- Carries an Uno-format controller in two places: on a rover's floor plate and on a card base station. Two needed a year; indoor use.
- Datum: the board's corner at the USB end, x along the board.
- Board: 68.6 × 53.3 × 1.6 mm, 3.2 mm holes at (14,2.5), (15.2,50.8), (66,7.6), (66,35.6). Solder tails reach 3 mm below it, one of them at (18.8,50.8).
- Sockets overhang the x 0 edge: USB, 12 mm wide, at y 38.1; supply, 9 mm wide, at y 7.6.
- Rover: four pillars with 1.9 mm pilot holes at (24,16.4), (54,16.4), (24,40), (54,40); no tails there.
- Screws: 2.2 × 6.5 mm tapping screws, heads 4.2 mm across and 1.8 mm high. Four hold the board to the tray in both places, and four more hold the tray to the rover's pillars.
- Station: a foam pad under x 0 to 45 only. A rubber band, 3 × 1 mm, goes right round at x 48.6 to hold a second board on top.
- Load: about 30 N by hand when a shield is pushed on.

Two places a year don't justify two designs, so one printed PLA tray has the features for both. It prints on its floor.

The board stands on four bosses, 4 mm above a 2 mm floor, which keeps the 3 mm tails 1 mm clear. The bosses are 5 mm across: the nearest tail is 3.6 mm from a hole's centre, and a 7 mm boss would touch it. They sit under the board's own holes and take the 30 N push at less than 1 MPa. The pillars lie further in and the pad ends at x 45, so the floor and walls carry it on in bending. The worst place is on the rover, where the groove thins the floor to 1 mm beside the pillars at x 54, too far from the walls for their help. With half the push on one pillar, the floor round it bends with about a third of those 15 N, or 5 N mm per mm of width: 6 × 5 / 1² = 30 MPa, and PLA bears some 50. On the station half the push, at x 66, gives 15 × 19.2 = 288 N mm at the groove, just past the pad. With the walls the section modulus is about 150 mm³, so that is 2 MPa.

Four 2.6 mm holes in the floor match the rover's pillars. The screw heads stand 1.8 mm high under the board, in the gaps between tails.

A 3 mm wall, 0.4 mm from the board, rises to 11 mm, with two notches for the overhanging sockets. Across the underside runs a groove 3.6 mm wide and 1 mm deep, so that the band lies flush and can't wander.

The model, in FreeCAD:

```python
"""Board holder. White tray for a controller; the board's underside lies at z = HOLDER_BOSS."""

import FreeCAD as App
import Part
from FreeCAD import Vector

SMALL_HOLE = 2.6
SMALL_PILOT = 1.9
BOSS_D = 6
UNO_L = 68.6
UNO_W = 53.3
UNO_HOLES = ((14, 2.5), (15.2, 50.8), (66, 7.6), (66, 35.6))
USB_Y, JACK_Y, CHIP_AT = 38.1, 7.6, (45, 16.4)
HOLDER_WALL, HOLDER_PLAY, HOLDER_FLOOR, HOLDER_BOSS, HOLDER_H = 3, 0.4, 2, 6, 11
HOLDER_SCREWS = [(x, y) for x in (24, 54) for y in (CHIP_AT[1], 40)]  # between the rows of solder tails
BAND_X, BAND_W, BAND_T = 48.6, 3, 1


def block(xs, ys, zs):
    """A box between two values on each axis."""
    return Part.makeBox(xs[1] - xs[0], ys[1] - ys[0], zs[1] - zs[0], Vector(xs[0], ys[0], zs[0]))


def rounds(d, zs, spots):
    """Upright bosses, or holes, between two heights."""
    return [Part.makeCylinder(d / 2, zs[1] - zs[0], Vector(x, y, zs[0])) for x, y in spots]


def about(size, middle):
    return middle - size / 2, middle + size / 2


rim = HOLDER_WALL + HOLDER_PLAY
holder = block((-rim, UNO_L + rim), (-rim, UNO_W + rim), (0, HOLDER_H))
corners = [e for e in holder.Edges if e.BoundBox.ZLength > HOLDER_H / 2]
holder = holder.makeFillet(2, corners)
holder = holder.cut(block(about(UNO_L + 2 * HOLDER_PLAY, UNO_L / 2), about(UNO_W + 2 * HOLDER_PLAY, UNO_W / 2), (HOLDER_FLOOR, HOLDER_H)))
holder = holder.fuse(rounds(BOSS_D - 1, (HOLDER_FLOOR, HOLDER_BOSS), UNO_HOLES))  # clear of the SCL pin's solder tail

cuts = rounds(SMALL_PILOT, (0, HOLDER_BOSS), UNO_HOLES)
cuts += rounds(SMALL_HOLE, (0, HOLDER_FLOOR), HOLDER_SCREWS)
for y, width in ((USB_Y, 13.5), (JACK_Y, 11)):
    cuts.append(block((-rim, 0), about(width, y), (HOLDER_BOSS + 1, HOLDER_H)))
cuts.append(block(about(BAND_W + 0.6, BAND_X), (-rim, UNO_W + rim), (0, BAND_T)))  # way for the rubber band

result = holder.cut(cuts).removeSplitter()
Part.show(result)
```
